This part joins a folding drone arm to the fuselage. Datum: the joint face is x = 0 with the arm outward, the arm's axis is y = z = 0, and z points to the motor, which hangs below this arm, so +z is down. Two decks lie at z = -20 and z = 18, both with M4 clearance holes at (-42, -7) and (-42, 16), the first also at (-20, 21.5); the first has 2.55 mm dowel holes at (-36.8, -7.3) and (-25.5, 19.3) too. The arm's knuckle, R 7.5 and 22 mm high from z = -10.5, turns 126 degrees about (0, 20) on a 6 mm screw; a 9 mm sleeve enters from the +z side to take up end play. The knuckle is part of the arm's socket, whose flank runs straight from it to (45, 14.5) and meets the root when the arm is folded. A 5 mm thick latch lever pivots on a 3 mm pin at (-5, -33), pushed by a 5 mm spring at x = -17. Leads pass at y = -7 with a plug of 15.6 x 8.2 mm. The rotor lifts 50 N at 288 mm, outdoors. 300 a year.

The moment at the joint is 50 N x 288 mm = 14.4 N m. Filling the space between the decks turns it into 14.4 / 0.038 = 380 N in the plane of each deck, which M4 screws in 8 mm threads hold easily. Two 2.5 mm dowels fix the position.

It is milled from 6061-T6 and anodised: fork, pocket and threads lie on several sides, and 300 a year doesn't repay a casting tool.

The fork opens 22.5 mm, 0.5 mm more than the knuckle. Its ears are 6.5 mm thick at the screw and 6 mm at the sleeve. If they take the whole moment, each carries 500 N, at most 13 MPa on the bore.

A 20 mm hole passes the plug, whose diagonal is 17.6 mm. Behind it a pocket lightens the block and leads the cables inward; the deck closes its open side. A 16 mm high clevis with a 5.4 mm slot holds the lever. A horn beside the fork stops the folded arm on a flat face.

The part in CadQuery (millimetres):

```python
"""Rear right root."""

import math
import cadquery as cq

TAP_DRILL = {2.5: 2.05, 4: 3.3}
RUN_OUT = 2.5  # drilled depth under a blind thread
LEAD_IN = 0.4
PIN_HOLE = 2.97
DOWEL_L = 6
DOWEL_HOLE = 2.48
UP = (0, 0, 1)
DOWN = (0, 0, -1)
SIDES = (1, -1)
REAR_FOLD = 126
HINGE_Y = 20
HINGE_R = 7.5
HINGE_D = 6
FORK_PLAY = 0.5
THRUST_D = 9
ROOT_TOP, ROOT_BOTTOM, EAR_BOTTOM, EAR_T = 18, -20, -17, 6
ROOT_FRONT, ROOT_L, ROOT_SKIN = -24, 48, 2
ROOT_SIDE, ROOT_FLANK = [(-34, -12, 6), (-28, ROOT_FRONT)], [(-20, HINGE_Y + HINGE_R, 6), (-29, 21, 6)]
ROOT_SCREWS, ROOT_EAR_SCREW, ROOT_THREAD = [(-42, -7), (-42, 16)], (-20, 21.5), 8
ROOT_DOWELS = [(-36.8, -7.3), (-25.5, 19.3)]
FORK_FLOOR, FORK_SIDE, FORK_R = -11.3, 5, 3.5
HORN_ALONG, HORN_NECK, HORN_T, HORN_TOP = (18, 23, 29), 3.5, 6, 5  # stops the folded arm
ROOT_LEAD_Y = -7
ROOT_LEAD_D = 20
CLEVIS_Y, CLEVIS_HALF, CLEVIS_L, CLEVIS_FLOOR = -38, 8, 27, -25
SOCKET_L = 45
SOCKET_R = 14.5
LEVER_T = 5
LEVER_PLAY = 0.4
LEVER_PIVOT = (-5, -33)
BUTTON_X = -17
PIN_SCREW_Z = 5.3
SPRING_D = 5
SPRING_SEAT = 2.5

HINGE = (0, HINGE_Y)
FLANK = 90 - math.degrees(math.atan2(HINGE_Y - SOCKET_R, SOCKET_L) + math.asin(HINGE_R / math.hypot(SOCKET_L, HINGE_Y - SOCKET_R)))  # where the socket's flank leaves its knuckle
SLOT_HALF = (LEVER_T + LEVER_PLAY) / 2
# The fork's inner faces. Its play is on the sleeve's side.
FORK_Z = (EAR_BOTTOM + EAR_T + FORK_PLAY, ROOT_TOP - EAR_T)


def polar(r, angle, about=(0, 0)):
    return about[0] + r * math.cos(math.radians(angle)), about[1] + r * math.sin(math.radians(angle))


def prism(points, z0, z1, radius=0, plane="XY"):
    """Extrudes an outline through (x, y) or (x, y, corner radius) from z0 to z1 along the plane's normal."""
    corners = [cq.Vector(p[0], p[1]) for p in points]
    sketch = cq.Workplane(plane).workplane(offset=z0)
    for k, (p, corner) in enumerate(zip(points, corners)):
        back = (corners[k - 1] - corner).normalized()
        on = (corners[(k + 1) % len(corners)] - corner).normalized()
        r, half = p[2] if len(p) > 2 else radius, back.getAngle(on) / 2
        start = corner + back * (r / math.tan(half))
        sketch = sketch.lineTo(start.x, start.y) if k else sketch.moveTo(start.x, start.y)
        if r:
            middle = corner + (back + on).normalized() * (r / math.sin(half) - r)
            end = corner + on * (r / math.tan(half))
            sketch = sketch.threePointArc((middle.x, middle.y), (end.x, end.y))
    return sketch.close().extrude(z1 - z0)


def tapped(plane, origin, points, d, depth):
    """A blind thread and the drilled run-out beneath it; a negative depth goes against the plane's normal."""
    thread = cq.Workplane(plane, origin=origin).pushPoints(points).circle(d / 2).extrude(depth)
    drilled = (
        cq.Workplane(plane, origin=origin)
        .pushPoints(points)
        .circle(TAP_DRILL[d] / 2)
        .extrude(depth + math.copysign(RUN_OUT, depth))
    )
    return thread.union(drilled)


def horn(fold):
    """The corners of the stop on which the socket's flank lands flat when the arm is folded."""
    def beside(along, back, r=0):
        return *polar(along, FLANK + fold - 90, polar(HINGE_R + back, FLANK + fold, HINGE)), r

    (ramp, near, far), ((x0, y0, _), (x1, y1, _)) = HORN_ALONG, ROOT_FLANK
    foot = (y0 - beside(0, HORN_NECK)[1]) / math.sin(math.radians(FLANK + fold - 90))
    return [
        beside(foot, HORN_NECK, 5.5),
        beside(ramp, HORN_NECK, 5.5),
        beside(near, 0),
        beside(far, 0),
        beside(far, HORN_T, 2.5),
        ((x0 + x1) / 2, (y0 + y1) / 2, 6),
        ROOT_FLANK[1],
    ]


def body(flank, z0, z1):
    lean = 180 - REAR_FOLD
    toe = (0, HINGE_Y - HINGE_R / math.cos(math.radians(lean)), 5.5)
    nose = (HINGE_R * math.tan(math.radians(90 - lean / 2)), HINGE_Y + HINGE_R, HINGE_R)
    return prism(
        [(0, ROOT_FRONT), toe, nose, *flank, (-ROOT_L, flank[-1][1], 4), (-ROOT_L, ROOT_SIDE[0][1], 4), *ROOT_SIDE],
        z0,
        z1,
    )


root = body(horn(REAR_FOLD), ROOT_BOTTOM, HORN_TOP).union(body(ROOT_FLANK, HORN_TOP, ROOT_TOP))
root = root.union(
    prism([(0, ROOT_FRONT), (0, CLEVIS_Y, 3), (-CLEVIS_L, CLEVIS_Y, 3), (-28, ROOT_FRONT)], -CLEVIS_HALF, CLEVIS_HALF)
)

# Ear, pocket and fork
root = root.cut(
    prism([(20, FORK_SIDE), (20, 60), (FORK_FLOOR, 60), (FORK_FLOOR, FORK_SIDE, 4.5)], ROOT_BOTTOM, EAR_BOTTOM)
)
root_pocket = [
    (-3, -21.5),
    (-3, 2.5),
    (-13, 2.5, 1),
    (-13, 16.5),
    (-33, 16.5, 6),
    (-37, 11.5, 4),
    (-ROOT_L - 10, 11.5, 0),
    (-ROOT_L - 10, -2.5, 0),
    (-36, -2.5, 4),
    (-27, -21.5),
]
root = root.cut(prism(root_pocket, ROOT_BOTTOM, ROOT_TOP - ROOT_SKIN, 4.5))
fork = [(FORK_SIDE, FORK_Z[0]), (36, FORK_Z[0]), (36, FORK_Z[1]), (FORK_SIDE, FORK_Z[1])]
root = root.cut(prism(fork, FORK_FLOOR, 20, FORK_R, "YZ"))

# Lever slot, spring seat and lead
root = root.cut(
    prism([(-40, CLEVIS_Y - 1), (1, CLEVIS_Y - 1), (1, CLEVIS_FLOOR), (-40, CLEVIS_FLOOR)], -SLOT_HALF, SLOT_HALF)
)
root = root.cut(
    cq.Workplane("XZ", origin=(BUTTON_X, CLEVIS_FLOOR, 0)).circle((SPRING_D + 0.2) / 2).extrude(-SPRING_SEAT)
)
root = root.cut(cq.Workplane("YZ", origin=(0, ROOT_LEAD_Y, 0)).circle(ROOT_LEAD_D / 2).extrude(-9))

# Hinge
for z, way, d in ((ROOT_TOP, DOWN, THRUST_D), (EAR_BOTTOM, UP, HINGE_D)):
    at = cq.Vector(*HINGE, z)
    root = root.cut(cq.Workplane("XY", origin=(*HINGE, z)).circle(d / 2).extrude(way[2] * (EAR_T + 1)))
    root = root.cut(cq.Workplane(obj=cq.Solid.makeCone(d / 2 + LEAD_IN, d / 2, LEAD_IN, at, cq.Vector(*way))))

# Lever pin, screws and dowels
root = root.cut(
    cq.Workplane("XY", origin=(*LEVER_PIVOT, CLEVIS_HALF)).circle(PIN_HOLE / 2).extrude(-2 * CLEVIS_HALF)
)
root = root.cut(
    tapped(
        "XZ",
        (0, CLEVIS_Y, 0),
        [(LEVER_PIVOT[0], s * PIN_SCREW_Z) for s in SIDES],
        2.5,
        CLEVIS_Y - LEVER_PIVOT[1],
    )
)
root = root.cut(tapped("XY", (0, 0, ROOT_TOP), ROOT_SCREWS, 4, -ROOT_THREAD))
root = root.cut(tapped("XY", (0, 0, ROOT_BOTTOM), [*ROOT_SCREWS, ROOT_EAR_SCREW], 4, ROOT_THREAD))
root = root.cut(
    cq.Workplane("XY", origin=(0, 0, ROOT_BOTTOM)).pushPoints(ROOT_DOWELS).circle(DOWEL_HOLE / 2).extrude(DOWEL_L)
)

result = root
```
